Two parallel links pull a glass lifter's head up and let it down. Each joins a pin on the rocker that the ram drives to a pin on the head. 400 a year.

- Pin centres 348.9 mm apart; pins 25 mm, running in dry bushes 25 x 28 x 15.
- Sideways room: the levers' outer faces lie 27.5 mm from the machine's middle and the nose cheeks at 50. A 5 mm pin cap must also fit between them.
- The centre of a 50 mm hub comes to 75 mm from the straight line between the pins, on its lower side.
- Load in each link: 24 kN of pull with the heaviest pane; up to 47 kN of push or 38 kN of pull if the ram stalls.
- Hands can reach it. Outdoor use, no greasing.

The gap between lever and cheek is 22.5 mm. Less the cap and running play, it leaves room for a plate 15 mm thick, which is also the bush's length. The link is laser-cut from S355, and both 28 mm seats are bored in one set-up, so their spacing holds and the pair shares the load.

The link is straight. At 62 mm wide it clears the hub by 75 - 25 - 31 = 19 mm, so it needs no bow. A bow of 62 mm would turn the pull into bending. At the same width the section modulus is 9,610 mm³: 24 kN x 62 mm gives 155 MPa, the curve raises that by 8% to 167 at the inner edge, and the direct pull adds 26, so about 193 MPa in normal work.

A stalled ram at 47 kN would take the bowed link to about 380 MPa, past the 355 at which S355 yields.

On the straight link 47 kN puts only about 51 MPa. The width leaves 17 mm of steel on each side of a bush's seat, where the stalled pull of 38 kN gives 38,000 / (34 x 15) = 75 MPa. In push, Johnson's formula has the plate buckle sideways at about 238 kN, five times the stalled load. The outer edges are broken by 0.4 mm for hands.

The model, in build123d:

```python
"""Tilt link."""

import math
from build123d import *

EDGE_BREAK = 0.4  # chamfer on the long cut edges that a hand meets
KNEE = (-920, 1715)
CRANK = (-1230, 1555)
LINK_T = 15
LINK_W = 62
LINK_BUSH = (25, 28, 15)


def rel(point, datum):
    return (point[0] - datum[0], point[1] - datum[1], *point[2:])


def holes(d, *places, datum=(0, 0)):
    with Locations(*[rel(p, datum) for p in places]):
        Circle(d / 2, mode=Mode.SUBTRACT)


def rims():
    """The outline's edges on both faces of the open plate."""
    return ShapeList(edge for face in faces().filter_by(Plane.XY) for edge in face.outer_wire().edges())


LINK_L = math.dist(CRANK, KNEE)

with BuildPart() as link:
    with BuildSketch():
        SlotCenterPoint((LINK_L / 2, 0), (LINK_L, 0), LINK_W)  # straight: a bow would bend it
        holes(LINK_BUSH[1], (0, 0), (LINK_L, 0))
    extrude(amount=LINK_T)
    chamfer(rims(), EDGE_BREAK)

result = link.part
```
